An instrument's head hangs outside its arm, while the slider that moves it runs inside. The piece between them passes through the open underside of the arm's cover. Measure x from the arm's centre line and y from the slider's middle.

- Above: the slider's flat underside, with M3 threads 9.5 deep at x 12.5, y ±10. It covers x -15 to 19.8, y ±13.5.
- Below: a flat 2.5 mm bracket, its top 13.5 under the slider, with clearance holes on the same axes.
- The cover's opening, 6 below the slider, runs from x -11 to 23 along the whole travel.
- Load: somebody leans on the head, 50 N down at x 37.
- The head comes off for service with one tool.
- Solvent drips are possible. Annual need: 300.

The 50 N pulls down to the right of whatever I put here, so the foot tilts about its left edge and hangs from its screws. It reaches from x 3.8 to 19.8, where it is flush with the slider and 3.2 mm inside the cover. The load's lever is then 33.2 mm against 8.7 mm from that edge to the screws, so the two M3 screws carry 50 x 33.2 / 8.7 = 191 N together, which is little for them.

The foot is a plain aluminium block, 16 x 27 mm and 13.5 high, as long as the slider so that it sits on its full length. Two 3.4 mm holes go straight through. The same pair of M3 x 25 screws holds bracket and foot, with 9 mm of thread in the slider, so the head comes off with one key.

It is milled from bar and anodised against drips.

The model, in OpenSCAD:

```openscad
// Slider foot.

$fn = 96;

M3_CLEAR = 3.4;
BEAM_WALL = 2;
BEAM_TOP = 174.5;
WEB_Z = BEAM_TOP - BEAM_WALL;
RUNNER = [25, 31.2, 9];
HEAD_Z = 138;
BRACKET_T = 2.5;
BRACKET_X = 12.5;
BRACKET_SCREWS = 20;
SLIDER_X = [-15, 19.8];
SLIDER_L = 27;
SLIDER_H = 9.5;
SLIDER_TOP = WEB_Z - RUNNER[2];
FOOT_W = 16;
SLIDER_FOOT_H = SLIDER_TOP - SLIDER_H - HEAD_Z - BRACKET_T;

function pair(gap) = [-gap / 2, gap / 2];

// A rectangle from corner a to corner b.
module span(a, b) {
    translate(a) square(b - a);
}

module circles(d, places) {
    for (p = places) translate(p) circle(d = d);
}

FOOT_SCREWS = [for (y = pair(BRACKET_SCREWS)) [BRACKET_X, y]];

translate([0, 0, -SLIDER_FOOT_H])
    linear_extrude(SLIDER_FOOT_H)
        difference() {
            span([SLIDER_X[1] - FOOT_W, -SLIDER_L / 2], [SLIDER_X[1], SLIDER_L / 2]);
            circles(M3_CLEAR, FOOT_SCREWS);
        }
```
